Between the two water seals of a pump plunger we need a ring that does two jobs: it carries the thrust of the high-pressure seal, and it lets the seepage out. The plunger is 36 mm and slides through it.

Take depths from the open end of the housing. The bore is 50 mm to depth 18, then a 2 mm long lead-in narrows it to 46 mm. At depth 21 a flat plastic ring, 46 mm across, pushes toward the open end with 5.3 kN. At depth 12 a brass sleeve takes that force on a face from 44.8 to 49 mm in diameter. Seepage leaves through a 4 mm hole in the bore's wall at depth 15.5, and the ring may sit at any angle to it. Water up to 60 °C; 15,000 rings a year.

The thrust arrives on a 46 mm face and leaves on a wider one, so the ring is a sleeve with a flange. The flange is 49.8 mm across and 1.5 mm thick. Even if it carried everything in shear, that would be 5,280 / (π × 45.95 × 1.5) = 24 MPa, easy for brass.

The sleeve is 45.95 mm across and reaches 1 mm past the lead-in, so the plastic ring is backed across the full bore. The 36.6 mm hole clears the plunger by 0.3 mm all round.

For the seepage, a 3 mm wide groove inside collects the water, and four 2.5 mm cross holes at depth 15.5 pass it outward. Outside, the sleeve leaves a 2 mm gap to the 50 mm bore. This forms a channel all round, so no hole has to line up with the drain. C360 brass stands the water and turns quickly from tube; the cross holes are drilled in a jig.

The part in CadQuery (millimetres):

```python
"""Intermediate ring."""

import cadquery as cq

PLAY = 0.05
BORES = [(50, 18), (46, 32), (38, 68.5)]  # rings, packing, chamber: diameter and depth
RETURN_DEPTH = 15.5
PACKING_FIT = (BORES[1][0] - PLAY) / 2
LANTERN = [(18.3, 12), (24.9, 12), (24.9, 13.5), (PACKING_FIT, 13.5), (PACKING_FIT, 21), (18.3, 21), (18.3, 17), (19, 17), (19, 14), (18.3, 14)]  # its nose reaches past the lead-in
LANTERN_HOLES, LANTERN_HOLE_D = 4, 2.5

ring = cq.Workplane("XZ").polyline(LANTERN).close().revolve(360, (0, 0), (0, 1))

drill = cq.Workplane("YZ", origin=(0, 0, RETURN_DEPTH)).circle(LANTERN_HOLE_D / 2).extrude(BORES[0][0], both=True)
for k in range(LANTERN_HOLES // 2):
    ring = ring.cut(drill.rotate((0, 0, 0), (0, 0, 1), 360 * k / LANTERN_HOLES))

result = ring
```
